Pulling this tag off the deck of a swimming robot cuts its drive. It holds the magnet that keeps a switch below the deck closed.

- The magnet is a disc, 12 mm across and 2 mm thick, and must lie as close to the deck as possible.
- The tag stands in a round seat, 17.4 mm across and 1.5 mm deep. A steel washer under the deck attracts the magnet with only about 0.8 N.
- A charge socket with a flange 20 mm across has its centre 20 mm away.
- Wet fingers must grip the tag at once, and it must be easy to see.
- A 2 mm cord is tied to it, as a loop for a finger or a boat hook.
- It lives in chlorinated water and sun. Five a year.

The magnet's pull is under 1 N, so the tag has to be light. Sintered PA12 does that without a mould, and red paint makes it easy to see.

The foot is a disc 16 mm across, which leaves 0.7 mm of play a side in the seat and stays clear of the socket's flange. It is 3.3 mm thick. The magnet's recess, 12.6 mm across and 2 mm deep, opens downward, so the magnet lies on the seat with no plastic between. Epoxy fills the gap round it and holds it.

Above the foot stands a flat blade, 3 mm thick, 15 mm wide and reaching 22 mm up, for finger and thumb. Its top corners are rounded to 6 mm. An eye of 5 mm takes the 2 mm cord with room for a knot. With its magnet the tag weighs about 3 g, or 0.03 N, so nearly all the pull is left to hold it against splashes.

The model, in CadQuery:

```python
"""Key tag."""

import cadquery as cq

KEY_D = 12
KEY_T = 2
TAG_D, TAG_T, TAG_BLADE, TAG_EYE_Z = 16, 3.3, (3, 22), 16  # its tag, with a blade for finger and thumb and an eye for the lanyard

blade = (
    cq.Workplane("XY")
    .box(TAG_BLADE[0], TAG_D - 1, TAG_BLADE[1], centered=(True, True, False))
    .edges("|X and >Z")
    .fillet(6)
    .faces(">X")
    .workplane(origin=(0, 0, TAG_EYE_Z))
    .hole(2 * 2.5)
)

tag = (
    cq.Workplane("XY")
    .circle(TAG_D / 2)
    .extrude(TAG_T)
    .union(blade)
    .cut(cq.Workplane("XY").circle(KEY_D / 2 + 0.3).extrude(KEY_T))
)

result = tag
```
